Oil at up to 0.5 bar and about 84 °C has to get from a pump's separator to its oil cooler, through cutting-ring fittings for 8 mm tube. The axes of the two sockets cross at a right angle; from that crossing point, one socket's bottom is 65.4 mm away and the other's 59.0 mm. Every fitting needs 24 mm of straight tube for its nut and ring, and 1,200 lines are made a year.

One bend joins the two sockets without another fitting. Copper bends easily and lets the cutting rings bite. With a 1 mm wall the bore is 6 mm, and the pressure stresses the wall by only 0.05 × 3 / 1 = 0.15 MPa, so handling and the cutting ring matter more than strength.

The shorter leg limits the bend: 59.0 − 24 leaves at most a 35 mm radius. I take 30 mm, or 3.75 tube diameters, which bends without flattening much. It leaves straight ends of 35.4 and 29.0 mm. The cut length is 35.4 + 47.1 + 29.0 = 111.5 mm.

CAD program (FreeCAD, mm):

```python
"""Feed tube."""

import math

import FreeCAD as App
import Part
from FreeCAD import Vector


def polar(r, angle, about=(0, 0)):
    return (about[0] + r * math.cos(math.radians(angle)),
            about[1] + r * math.sin(math.radians(angle)))


AXIS_Z = 140
STAGE_Y = 311
STAGE_L = 166
SEAL_ANGLE = 45  # round the pump's shaft, where its rotor comes closest to the cylinder
OIL_ANGLE = SEAL_ANGLE + 180
OIL_Z = 24
SEP_X = 204
MOTOR_ROOM = 134
INNER_X = MOTOR_ROOM - SEP_X
OIL_FILTER_AT = (-19, 64)
FEED_Y = 28
FEED_X = INNER_X - 2
COIL_R = 96
COIL_PITCH = 21
LINE_R = 102
TUBE_D = 8
TUBE_WALL = 1
SOCKET = 10
FITTING_L = 15
TEE_ARM = 18
FEED_BEND = 30
TUBE_STOP, TEE_Y = TEE_ARM - SOCKET, STAGE_Y - STAGE_L / 2 - OIL_Z
FEED_ANGLE = 360 - math.degrees(math.asin((AXIS_Z - OIL_FILTER_AT[1]) / LINE_R))
TAIL_ANGLE = math.degrees(math.acos(COIL_R / LINE_R))
COIL_FROM, COIL_TO = FEED_ANGLE + TAIL_ANGLE, OIL_ANGLE + 4 * 360 - TAIL_ANGLE
COIL_L = COIL_PITCH * (COIL_TO - COIL_FROM) / 360
COIL_Y = TEE_Y - TUBE_STOP - TEE_ARM - COIL_L
FEED_LEGS = (COIL_Y - TUBE_STOP - FEED_Y,
             SEP_X + FEED_X - FITTING_L + SOCKET - polar(LINE_R, FEED_ANGLE)[0])
d = TUBE_D
wall = TUBE_WALL


def bent_rod(r):
    """A round rod along both legs and the bend between them."""
    start = Vector(0, FEED_BEND, 0)
    end = Vector(FEED_BEND, 0, 0)
    leg_y = Part.makeCylinder(r, FEED_LEGS[0] - FEED_BEND, start, Vector(0, 1, 0))
    leg_x = Part.makeCylinder(r, FEED_LEGS[1] - FEED_BEND, end, Vector(1, 0, 0))
    disc = Part.Face(Part.Wire(Part.makeCircle(r, start, Vector(0, -1, 0))))
    bend = disc.revolve(Vector(FEED_BEND, FEED_BEND, 0), Vector(0, 0, 1), 90)
    return leg_y.multiFuse([bend, leg_x]).removeSplitter()


pipe = bent_rod(d / 2).cut(bent_rod(d / 2 - wall))

result = pipe
Part.show(result)
```
